Background: in a robot vacuum's bin, a pleated filter ring stands on a short tower, and the fan draws air inward through the pleats and down the tower. The part wanted closes the ring's free end and keeps the ring pressed on the tower, also when the bin is open and shaken out.

Heights are from the tower's seat, on the filter's axis.

- Filter: 56 mm outside, 45 mm bore, 25 mm high, with soft end rings that seal when pressed by 0.4 mm. A mesh sleeve of 56.8 mm surrounds it.
- The tower's opening is 43.6 mm, in a wall 1.6 mm thick whose far side is free.
- The fan's guard, 38 mm in diameter, reaches up through the opening to height 11 when the bin is in place. The bin has play, and can stand 0.7 mm off the guard's centre.
- The bin's cover is at height 31.3 and may touch.
- Suction: 700 Pa.
- The customer takes it out by hand to clean or change the filter, many times.
- 100,000 a year; no more than two mould slides.

Repeated snapping by hand decides the material: polypropylene bends often without cracking, and dust and washing do not harm it. Cap, legs and grip are one moulding.

The cap is 58 mm across and 2 mm thick, so it covers filter and sleeve. Its underside sits at height 24.6, which presses the 25 mm filter by the 0.4 mm asked for. A low spigot of 44.9 mm centres the ring.

Two legs run down inside the filter and snap behind the tower's wall. They have to fit between the guard and the opening, so they are curved strips 20 mm wide and about 1.9 mm thick, and stay some 0.8 mm off the guard when the bin is centred on it, and 0.1 mm at the end of the bin's play. They leave most of the bore open to the air.

Each barb reaches 0.6 mm past the opening's edge on a 60° ramp. Its curve makes a leg three times as stiff as a flat strip (34 mm⁴ against 11), so bending it clear takes 3 x 1300 MPa x 34 mm⁴ x 0.6 mm / (26 mm)³ = 4.5 N. At a friction of 0.25 the ramp multiplies that by 3.5. The pair so holds an estimated 30 N, somewhat less as the cap gives too, against 700 Pa x 26 cm² = 1.8 N of suction, which presses the cap on anyway. A tab 4.7 mm high gives the fingers a grip. A straight pull is firm for so low a tab; lifted at one end, it frees one leg first, at about half the force. One slide on each side frees a barb.

CAD program (build123d, mm):

```python
"""Filter frame. A cap with a tab to pull. Its legs pass through the filter and snap under the tower's rim, so that the filter stays pressed on the tower when the bin is open.
z runs from the cap toward the tower, whose seat is at z = 35.5: a height h above the seat is z = 35.5 - h."""

import math
from build123d import *

THIN = 1.6
DRAFT = 0.6
LEAN = math.tan(math.radians(DRAFT))
BIN_Z = (4.2, 44.5)
TOWER_Z = 35.5
TOWER_BORE = 43.6
FILTER_BORE = 45
FILTER_H = 25
FILTER_SQUEEZE = 0.4
CAP_D = 58
CAP_T = 2
CAP_Z = TOWER_Z - FILTER_H + FILTER_SQUEEZE
LEG_W, LEG_T, LEG_CATCH, LEG_BARB_W, LEG_Z = 20, 1.9, 0.6, 16, TOWER_Z + THIN  # two curved legs hold with about 30 N by ramps of 60 degrees


def rect(x0, x1, y0, y1, r=0, grow=0):
    with BuildSketch() as s:
        with Locations(((x0 + x1) / 2, (y0 + y1) / 2)):
            if r + grow > 0 and r:
                RectangleRounded(x1 - x0 + 2 * grow, y1 - y0 + 2 * grow, r + grow)
            else:
                Rectangle(x1 - x0 + 2 * grow, y1 - y0 + 2 * grow)
    return s.sketch


def discs(d, *places):
    with BuildSketch() as s:
        with Locations(*(places or [(0, 0)])):
            Circle(d / 2)
    return s.sketch


def outline(corners, grow=0):
    """A polygon; a corner (x, y, r) is rounded."""
    with BuildSketch() as s:
        with BuildLine():
            Polyline(*(c[:2] for c in corners), close=True)
        make_face()
        for x, y, r in (c for c in corners if len(c) > 2):
            fillet(s.vertices().sort_by_distance((x, y, 0))[0], r)
        if grow:
            offset(amount=grow, kind=Kind.INTERSECTION)
    return s.sketch


def straight(sketch, z0, z1, plane=Plane.XY):
    with BuildPart() as p:
        extrude(plane.offset(z0) * sketch, z1 - z0, dir=plane.z_dir)
    return p.part


def drafted(sketch, z0, z1, angle=DRAFT):
    """A sketch extruded from z0 to z1, where it is narrower by its draft."""
    with BuildPart() as p:
        for face in sketch.faces():
            body = straight(face, z0, z1).solid()
            sides = [f for f in body.faces() if abs(f.normal_at().Z) < 0.5]
            add(body.draft(sides, Plane((0, 0, z0), z_dir=(0, 0, z1 - z0)), angle))
    return p.part


def turned(corners):
    """A profile of (r, z) revolved about z."""
    with BuildPart() as p:
        revolve(Plane.XZ * outline(corners), Axis.Z)
    return p.part


top, tip, edge = CAP_Z - CAP_T, LEG_Z + 3.2, TOWER_BORE / 2
slope, taper = 1 / math.tan(math.radians(60)), LEAN * (tip - CAP_Z)
outer, inner, bore = edge - 0.2 + taper, edge - 0.2 - LEG_T, FILTER_BORE / 2 - 0.05
tube = turned([(inner, CAP_Z), (outer, CAP_Z), (outer - taper, tip), (inner + taper, tip)])
barbs = turned([(edge - 0.5, LEG_Z - 0.5 * slope), (edge + LEG_CATCH, LEG_Z + LEG_CATCH * slope), (edge + LEG_CATCH, LEG_Z + 0.9), (edge - 0.5, tip)])
with BuildPart() as frame:
    add([straight(discs(CAP_D), top, CAP_Z), drafted(rect(-outer, outer, -0.9, 0.9), top, BIN_Z[0]),
         turned([(inner + 0.9, CAP_Z), (bore, CAP_Z), (bore, CAP_Z + 2), (bore - 0.6, CAP_Z + 2.8), (inner + 1, CAP_Z + 2.8)])])  # the spigot centres the filter
    add([tube & drafted(rect(-CAP_D, CAP_D, -LEG_W / 2, LEG_W / 2), CAP_Z, tip), barbs & straight(rect(-CAP_D, CAP_D, -LEG_BARB_W / 2, LEG_BARB_W / 2), CAP_Z, tip)])

result = frame.part
```
